This hollow shaft links motor, brake and gear in a robot's wrist joint, at up to 3,535 rpm. From the gear's output face toward the brake, it carries a 20 mm bearing from −7 to 0 mm, the gear's coupling hub, 22 H7, from 1.5 to 12.5 mm, a 25 mm lip seal at 33.5 to 37.5 mm, and a magnet rotor of 26 mm bore at 44 to 64 mm, with a recess 31 mm wide and 3 mm deep on its gear side. A second 20 mm bearing, at 71 to 78 mm, takes thrust both ways. The brake disc's hub, 19 mm, sits at 84.5 to 93.5 mm, and an encoder ring of that bore goes on the end. A 15 mm bearing, 4 mm wide, lies inside the end at 98.6 mm. A 12 mm tube runs through. Torque reaches 1.5 Nm and thrust 110 N; 3,000 a year.

Strength decides little here: 1.5 Nm gives under 2 MPa of shear. The neighbours' bores and the order of fitting set the shape. Diameters grow from both ends to a 30 mm collar, so every part slides on from its own side. The collar hides in the rotor's recess.

The coupling hub stops on a shoulder and sits 0.04 mm tight, so it takes thrust both ways. The fixed bearing lies between a 23 mm shoulder and a snap ring in a 19.2 mm groove. Flats 0.8 mm deep drive the hub, the brake disc and the encoder ring; they need less room than keys in a thin wall.

The bore is 13 mm, 0.5 mm a side round the tube, and opens to 14.99 mm for the small bearing. Under the flat only 1.2 mm of wall is left there, so the encoder's screw must be tightened gently.

The shaft is turned from 42CrMo4, which lets the seal's land be hardened and the seats ground.

The part in CadQuery (millimetres):

```python
"""Small rotor shaft. The gear's output face is at z = -77, and z runs toward the brake."""

import cadquery as cq

SLIP = 0.04  # play of a pilot or a bonded seat, on the diameter
PRESS = 0.02  # interference, on the diameter
SHIELD = 6
SHIELD_LIP = 0.5
BEARING_WIDTH = 7
RING_SEAT = 7
SHIM = 0.5  # one for each encoder ring, picked from 0 to 1 in steps of 0.05 to set its air gap
COIL_ROOM, ROTOR_COLLAR = 2, 3  # air under a winding; the shaft's collar, which lies in a recess of the rotor
FLAT = 0.8  # depth of the driving flats on a rotor shaft

# radii
journal = 20 / 2
tube_bearing_outer, tube_bearing_width = 15 / 2, 4
snap_groove_r, snap_width = 9.6, 1.2
bore, cam, seal, collar, rotor, shoulder_r, brake = 6.5, 11, 12.5, 15, 13, 11.5, 9.5
hub_press = 0.04
hub_seat = cam + hub_press / 2  # s6, in the H7 bore of the coupling's hub

face, gear_sunk, gear_length = -82, 5, 33.5
bulkhead, coil_well = 6.5, 2.5
ring_width = 9.5
stator_length, winding = 29, 4.5
brake_length = 16

out = face + gear_sunk  # the gear's output face
floor = out + gear_length  # the bulkhead's two sides
deck = floor + bulkhead
well_floor = deck - coil_well  # the winding's end dips into a well in the bulkhead
stator_z = well_floor + COIL_ROOM
stack = (stator_z + winding, stator_z + stator_length - winding)
rotor_seat = stack[0] + ROTOR_COLLAR
barrel_top = stator_z + stator_length + 4
brake_z = barrel_top + SHIELD
rear_bearing = brake_z - SHIELD_LIP - BEARING_WIDTH
front_bearing = out - BEARING_WIDTH
brake_top = brake_z + brake_length
board_z = brake_top + 13
track_z = board_z - 1.4  # 0.5 under the encoder chips
shaft_top = track_z - RING_SEAT - SHIM


def turn(points):
    """A half section in the XZ plane from (r, z), turned about the Z axis."""
    return cq.Workplane("XZ").polyline(points).close().revolve(360, (0, 0, 0), (0, 1, 0))


def ring(inner, outer, low, high):
    return turn([(inner, low), (outer, low), (outer, high), (inner, high)])


def shaft_profile(steps, way):
    """The rotor shaft's steps, from one end up to the collar."""
    c = 0.4
    points = []
    for (r, z), (_, end) in zip(steps, steps[1:]):
        shoulder = [] if points and r - points[-1][0] < 1.2 else [(r - c, z)]
        points += [*shoulder, (r, z + way * c), (r, end)]
    return points + [steps[-1]]


# It starts under the bearing; the snap ring is picked by thickness to leave no end play.
snap_low = rear_bearing + BEARING_WIDTH
snap_groove = (snap_low - 0.2, snap_low + snap_width)

front = shaft_profile(
    [(journal + PRESS / 4, front_bearing), (hub_seat, out), (seal, out + ring_width + 3), (collar, stack[0])], 1)
rear = shaft_profile(
    [(brake - SLIP / 4, shaft_top), (journal + PRESS / 4, snap_groove[1] + 2), (shoulder_r, rear_bearing),
     (rotor + PRESS, stack[1]), (collar, rotor_seat)], -1)

seat_r, seat_floor = tube_bearing_outer - PRESS / 4, shaft_top - tube_bearing_width
tube_bearing_seat = [(seat_r + 0.3, shaft_top), (seat_r, shaft_top - 0.3), (seat_r, seat_floor), (bore, seat_floor)]

# Height over the axis, start and end of the flats that drive the wave generator, and the brake disc and encoder ring.
shaft_flats = [(cam - FLAT, out, out + ring_width + 2), (brake - FLAT, brake_top - 11, shaft_top)]

part = turn([(bore, front_bearing), *front, *rear[::-1], *tube_bearing_seat])
part = part.cut(ring(snap_groove_r, shoulder_r, *snap_groove))
for height, start, end in shaft_flats:
    part = part.cut(
        cq.Workplane("XY", origin=(height, 0, start)).box(5, 30, end - start, centered=(False, True, False)))

result = part
```
